Crews change our robot's two batteries through a hatch in its top, in the rain and with gloves on. This piece closes that hatch.

Datum: the middle of the opening, at the level of two post tops, on which the cover rests. The posts stand 135 mm in front of and behind the middle and end in M6 studs for wing nuts, which swing on a 15 mm radius. The opening is 160 mm wide and 244 mm long; its raised edge ends 4 mm below the datum and presses into a 6 mm foam seal under the cover. Walls stand 169.6 mm apart, one on each side.

Foam pads push up with about 220 N to hold the batteries, and a hard bump adds 312 N. Battery gas must escape through a push-in vent for a 25 mm hole, with a 36 mm hood. 100 a year.

The cover is a beam between two posts 270 mm apart, and its sag decides whether the seal stays shut. The foam is squeezed by only 2 mm. A flat plate of 6061-T6, 168 mm wide and 6 mm thick, sags 0.4 mm under the pads' 220 N, which act near its middle. At 3 mm it would sag eight times as much, about 3 mm, and open the seal.

The plate is laser cut, its edges are broken on the mill, and it is anodised. It measures 168 × 294 mm with 16 mm corner radii, leaves 0.8 mm to each wall and weighs 0.8 kg, so one hand lifts it.

Two 7 mm holes drop over the studs with play. The vent's hole lies on the centre line, 100 mm from the middle: inside the opening, with its hood 2 mm clear of the wing nut's swing.

CAD program (CadQuery, mm):

```python
"""Hatch cover. Two wing nuts draw it down on to its posts; its pads hold the batteries down."""

import cadquery as cq

HATCH_VENT_AT = (0, 100)
VENT_D = 25
COVER_HALF = (84, 147)
COVER_T = 6
HATCH_POST_Y = 135

HATCH_POSTS = [(0, -HATCH_POST_Y), (0, HATCH_POST_Y)]

cover = (
    cq.Workplane("XY")
    .box(2 * COVER_HALF[0], 2 * COVER_HALF[1], COVER_T, centered=(True, True, False))
    .edges("|Z")
    .fillet(16)
    .faces(">Z")
    .workplane(origin=(0, 0, COVER_T))
    .pushPoints(HATCH_POSTS)
    .hole(7)
    .pushPoints([HATCH_VENT_AT])
    .hole(VENT_D)  # lets out the batteries' gas
)

result = cover
```
